This part joins one arm of a cargo drone to its centre body; 240 are needed a year.

- Datum: the arm's axis, with x measured outward from the aircraft's centre.
- Two aluminium plates, 3 mm thick, lie above and below, their inner faces at z = ±35. They may be drilled and reamed.
- The arm is a 50 mm tube with a 3 mm wall that starts at x = 272.
- A 36 mm cable liner runs inside the tube and on inward past x = 225.
- A cargo bearer hangs under the lower plate by an M6 screw at x = 235, y = +28 or −28, depending on the corner. It pulls up to 450 N.
- Near x = 320 the part passes a 62 mm opening in the canopy.
- Worst load: 966 N upward at x = 1,406.
- The joint must not work loose under vibration.

The moment decides this part. At x = 249 it is 966 × 1.157 = 1.12 kN m; over the 73 mm between the plates' middles, each plate takes about 15 kN in its own plane. Six M6 screws in clearance holes would hold that by friction alone and slip. So each face has two 12 mm blind seats, 12 mm deep, for steel dowels that carry the shear; the screws only clamp.

Two flanges, 70 mm wide and 11 mm thick, meet the plates and take six M6 threads each. One thread on either side suits the bearer, so one part serves all four corners. Radii of 8.2 mm lead the flanges into the round body.

The tube sits 100 mm deep in a 50.3 mm bore, bonded, with two cross rivets as a second hold. Behind it a 36.3 mm bore passes the liner. The barrel is 58 mm across and clears the canopy.

It is milled from 7075-T6 and bored from both ends; at 240 a year a casting tool isn't justified.

The model, in CadQuery:

```python
"""Root socket."""

from math import hypot
import cadquery as cq

BOTH = (1, -1)
closed_fit = 0.3
lead_in = 0.6
spot_d, spot_depth = 10.5, 0.5
rivet_hole = 4.9
arm_d = 50
liner_d = 36
cable_bore = liner_d + closed_fit
root_start, root_block_end, root_end, root_r, root_w = 225, 304, 372, 29, 70
root_screws = [(x, y) for x in (235, 263.5, 292) for y in (-28, 28)]
root_dowels = [(249, s * 16) for s in BOTH]  # they pass the arm's moment to the plates, 15 kN a plate at full thrust
dowel_seat_d = 12
dowel_depth = 12
root_cross_x = 345
stub_start = 272
body_gap = 70


def barrel(start, end):
    """A round length along x, its seam turned clear of the rivet holes."""
    return (
        cq.Workplane("YZ", origin=(start, 0, 0))
        .circle(root_r)
        .extrude(end - start)
        .rotate((0, 0, 0), (1, 0, 0), 75)
    )


root_flange = 11

top, under = body_gap / 2, body_gap / 2 - root_flange
flanges = (
    cq.Workplane("YZ", origin=(root_start, 0, 0))
    .rarray(1, top + under, 1, 2)
    .rect(root_w, root_flange)
    .extrude(root_block_end - root_start)
    .edges("|X")
    .fillet(1)
)
part = (
    barrel(root_start, root_block_end)
    .union(flanges)
    .edges("|X")
    .filter(lambda e: abs(hypot(e.Center().y, e.Center().z) - root_r) < 1e-3 and abs(abs(e.Center().z) - under) < 1e-3)
    .fillet(8.2)
)
part = part.union(barrel(root_block_end, root_end))

# the bore's seam also stays clear of the rivet holes
arm_bore = arm_d + closed_fit
part = (
    part.faces(">X")
    .workplane(origin=(0, 0, 0))
    .transformed(rotate=(0, 0, 90))
    .cskHole(arm_bore, arm_bore + 2 * lead_in, 90, depth=root_end - stub_start)
)
part = (
    part.faces("<X")
    .workplane(origin=(0, 0, 0))
    .transformed(rotate=(0, 0, 90))
    .cskHole(cable_bore, cable_bore + 2 * lead_in, 90, depth=stub_start - root_start)
)

for face in (">Z", "<Z"):
    part = (
        part.faces(face)
        .workplane(origin=(0, 0, 0))
        .pushPoints(root_screws)
        .hole(6, root_flange + 6)
    )
    part = (
        part.faces(face)
        .workplane(origin=(0, 0, 0))
        .pushPoints(root_dowels)
        .cskHole(dowel_seat_d, dowel_seat_d + 2 * 0.3, 90, depth=dowel_depth)
    )

# Holes through a round wall, each with a flat for the head.
for s in BOTH:
    spot = (
        cq.Workplane("XZ", origin=(root_cross_x, s * (root_r - spot_depth), 0))
        .circle(spot_d / 2)
        .extrude(-s * 6)
    )
    part = part.cut(spot)
rivets = cq.Workplane("XZ", origin=(root_cross_x, 0, 0)).circle(rivet_hole / 2).extrude(root_r + 1, both=True)
part = part.cut(rivets)

result = part
```
